We need the roof of a small quadcopter; the flight battery is strapped on top of it. Measure from the middle of the four screws that hold the craft's control board, x left, y to the tail, in mm.

It lies on six M3 standoffs, 5 across, at (±6.25, −31.5), (±13.5, 19.5) and (±9, 60). Two upright camera plates, 2.5 thick with inner faces at x = ±10, come up through it: tabs at y −31 to −26.5, and a taller part that ends at y −37. An antenna tube, 6.4 across and leaning back, passes at x = 0, y = 64. The battery lead, 7.4 thick, is tied underneath at (7, 13.3), turned −24 degrees.

The strap, 16 wide, goes round the plate at y −2 and must stay between the front and middle standoffs. In a crash it pulls up with 200 N, and the plate may not stay bent. Fibre laminates are beyond our machines. Yearly need: 100.

The strap load sits between the front and middle standoffs, 51 mm apart, so the front pair takes 200 x 21.5 / 51 = 84 N. The plate has a 20 mm waist there, and its wider ends keep the strap between them.

Triangular windows lighten it. Beside the front pair of them only 9.2 mm of width is left, 20.8 mm from the standoffs: 84 x 20.8 / (9.2 x 2² / 6) = 285 MPa, or 297 with the outer edges broken above and below. Aluminium 7075-T6 at 2 mm holds that, with about 500 MPa. A 1.5 mm sheet would see 532, and 6061 yields at about 275.

It is routed from sheet in one set-up. That breaks only the upper outer edge, by 0.4 mm; the strap pulls against the lower edges of the waist, which would be left sharp and can cut it. So the lower outer edge is broken by 0.4 mm too, all round, with a file, before the plate is anodised. Slots and open notches at the front take the camera plates, with 1.5 mm reliefs in their corners so that square edges seat. A notch in the tail, open to the rear, lets the antenna tube through. Two 2.2 mm holes, one at each side of the lead, take its cable tie.

The part in CadQuery (millimetres):

```python
"""Top plate."""

import cadquery as cq

TOP_T, CAGE_T = 2, 2.5
FRONT_POST, MIDDLE_POST, REAR_POST = (6.25, -31.5), (13.5, 19.5), (9, 60)
M2_HOLE, M3_HOLE = 2.2, 3.2
EDGE_BREAK = 0.4
WINDOW_R = 1.2
RELIEF_D, RELIEF_IN = 1.5, 0.35  # drilled in the square corners of the tab joints
TAB_PLAY, TAB_END_PLAY = 0.1, 0.03  # at each side of a tab, and at each end, where it is a push fit once anodised
BROW_X, BROW_Y, WAIST_X, WAIST_Y = 14.5, -39.5, 10, (-18.5, 12)
TOP_TAIL_X, TOP_NOTCH, POST_PAD_R = 11.5, (4.5, 56), 3.4
TOP_CENTRE_WINDOWS = [[(0, 44), (5.6, 53), (-5.6, 53)], [(0, 25.5), (5.6, 34.5), (-5.6, 34.5)]]
TOP_SIDE_WINDOWS = [[(1.5, 38), (8.3, 38), (8.3, 48.5)], [(1, -9.5), (7.3, -20), (7.3, -9.5)]]
TOP_HOLE_Y = -22.5
CAGE_W = 20  # between the plates: a 20 mm camera
BACK_Y = -37
TOP_TAB = (-31, -26.5)
TIE_T = 0.8
BRAID_D = 7.4
LEAD_TIE, LEAD_YAW = (7, 13.3), -24  # where the lead is tied under the top plate


def outline(corners, radius=0):
    """A polygon with rounded corners: (x, y), or (x, y, a radius of its own)."""
    points = [c[:2] for c in corners]
    shape = cq.Sketch().polygon([*points, points[0]])
    for x, y, *own in corners:
        if r := own[0] if own else radius:
            shape = shape.vertices(cq.selectors.NearestToPointSelector((x, y, 0))).fillet(r).reset()
    return shape


def flipped(corners):
    return [(-x, *rest) for x, *rest in corners]


def symmetric(half):
    return half + flipped([c for c in half if c[0]])[::-1]


POSTS = [(side * x, y) for x, y in (FRONT_POST, MIDDLE_POST, REAR_POST) for side in (1, -1)]
SLOT_X = (CAGE_W / 2 - TAB_PLAY, CAGE_W / 2 + CAGE_T + TAB_PLAY)


def tab_slots(tab):
    """The two slots that take a tab of the camera plates."""
    (x0, x1), y0, y1 = SLOT_X, tab[0] - TAB_END_PLAY, tab[1] + TAB_END_PLAY
    left = [(x0, y0), (x1, y0), (x1, y1), (x0, y1)]
    return [left, flipped(left)]


def slot_reliefs(tab, notch_y):
    xs = (SLOT_X[0] + RELIEF_IN, SLOT_X[1] - RELIEF_IN)
    ys = (tab[0] - TAB_END_PLAY + RELIEF_IN, tab[1] + TAB_END_PLAY - RELIEF_IN, notch_y + TAB_PLAY - RELIEF_IN)
    return [(side * x, y) for side in (1, -1) for x in xs for y in ys]


def notch(y, mouth_in, mouth_out):
    return [(SLOT_X[0], mouth_in, 0.5), (SLOT_X[0], y + TAB_PLAY, 0), (SLOT_X[1], y + TAB_PLAY, 0), (SLOT_X[1], mouth_out, 0.5)]


LEAD = cq.Location((*LEAD_TIE, 0), (0, 0, 1), LEAD_YAW)
TOP_M2_HOLES = [
    (0, TOP_HOLE_Y),
    *[(LEAD * cq.Location((0, side * (BRAID_D + TIE_T) / 2, 0))).toTuple()[0][:2] for side in (1, -1)],
]


def top_outline():
    (mx, my), (rx, ry), pad = MIDDLE_POST, REAR_POST, POST_PAD_R
    return outline(symmetric([
        (0, BROW_Y + 5.5, 2), (FRONT_POST[0], BROW_Y, 1.5), *notch(BACK_Y, BROW_Y, BROW_Y), (BROW_X, BROW_Y, 1),
        (BROW_X, TOP_TAB[1] + 1.5, 2), (WAIST_X, WAIST_Y[0], 4), (WAIST_X, WAIST_Y[1], 3), (mx + pad, my - 2, 3), (mx + pad, my + 2, 3),
        (TOP_TAIL_X + 0.5, my + 7, 3), (TOP_TAIL_X, ry - 6, 6), (rx + pad, ry - 2, 4), (rx + pad, ry + pad, 3),
        (rx - pad, ry + pad, 3), (*TOP_NOTCH, 2.5)]))


def top_windows():
    return [outline(w, WINDOW_R) for w in [*TOP_CENTRE_WINDOWS, *TOP_SIDE_WINDOWS, *map(flipped, TOP_SIDE_WINDOWS)]]


plate = (
    cq.Workplane("XY")
    .placeSketch(top_outline())
    .extrude(TOP_T)
    .faces("|Z")
    .edges()
    .chamfer(EDGE_BREAK)  # the lower edge with a file: the strap pulls against it
)
plate = plate.cut(cq.Workplane("XY").placeSketch(*top_windows()).extrude(TOP_T))
plate = plate.cut(cq.Workplane("XY").placeSketch(*[outline(slot) for slot in tab_slots(TOP_TAB)]).extrude(TOP_T))

for points, diameter in (
    (slot_reliefs(TOP_TAB, BACK_Y), RELIEF_D),
    (POSTS, M3_HOLE),
    (TOP_M2_HOLES, M2_HOLE),
):
    plate = plate.cut(cq.Workplane("XY").pushPoints(points).circle(diameter / 2).extrude(TOP_T))

result = plate
```
